Trays 1,200 mm wide roll into a lift carriage from one end at 10 m/min, and a rail along each side of the 1,600 mm long roller bed has to catch a tray that arrives slightly askew and keep it straight. Each rail is held by three arms, at the middle of the bed and 600 mm either way, whose ends lie 627 mm from the bed's centre line; the tray should have 2 to 5 mm of play a side. Reckon with a side push of 490 N, a tenth of the loaded tray's weight, anywhere between two arms, in a dry warehouse. The yearly need is 120.

Between the arms' ends at 627 mm and the tray's side at 600 mm there are 27 mm. A 25 x 25 x 2 mm square tube fills this and leaves 2 mm of play. It is stock mild steel, sawn to 1,600 mm and welded to the arms.

The lead-in costs no extra piece: both ends are mitred, so that the inner face starts 43 mm later than the outer one. A tray therefore meets a slope of 30 degrees to its travel, which can gather in a corner that is up to 25 mm out. One mitre would do, as the tube can be turned over for the other side of the bed; with both ends alike, neither can be taken for the other.

For 490 N midway between arms 600 mm apart, taken as a simple beam, the moment is 73 Nm. The tube's modulus is about 1,200 mm³, so the stress is near 60 MPa. The rail's ends run 200 mm beyond the outer arms, though, and an askew tray pushes there first. At the tip, 490 N makes 98 Nm at the arm and a stress of about 80 MPa there, roughly a third of the 235 MPa at which mild steel yields.

The part in OpenSCAD (millimetres):

```openscad
// Carriage guide, from the middle of the tube, which lies 614.5 mm from the bed's centre line.
//
// X runs along the bed, and the tray is on the -y side.

$fn = 96;

SIDES = [1, -1];
BED_L = 1600;
GUIDE = [25, 25, 2];
GUIDE_MITRE = 60;

eps = 0.01;

end = BED_L / 2;
half = GUIDE[0] / 2;
lead = GUIDE[0] * tan(GUIDE_MITRE);
over = eps * tan(GUIDE_MITRE);

module rounded(w, h, r) {
    offset(r = r) square([w - 2 * r, h - 2 * r], center = true);
}

module tube(w, h, wall) {
    difference() {
        rounded(w, h, 1.5 * wall);
        rounded(w - 2 * wall, h - 2 * wall, wall / 2);
    }
}

difference() {
    rotate([90, 0, 90])
        linear_extrude(2 * (end + eps), center = true)
            tube(GUIDE[0], GUIDE[1], GUIDE[2]);

    // The mitres run out through the tube's ends
    for (s = SIDES)
        linear_extrude(2 * GUIDE[1], center = true)
            polygon([
                [s * (end + over), half + eps],
                [s * (end - lead - over), -half - eps],
                [s * (end + over), -half - eps]
            ]);
}
```
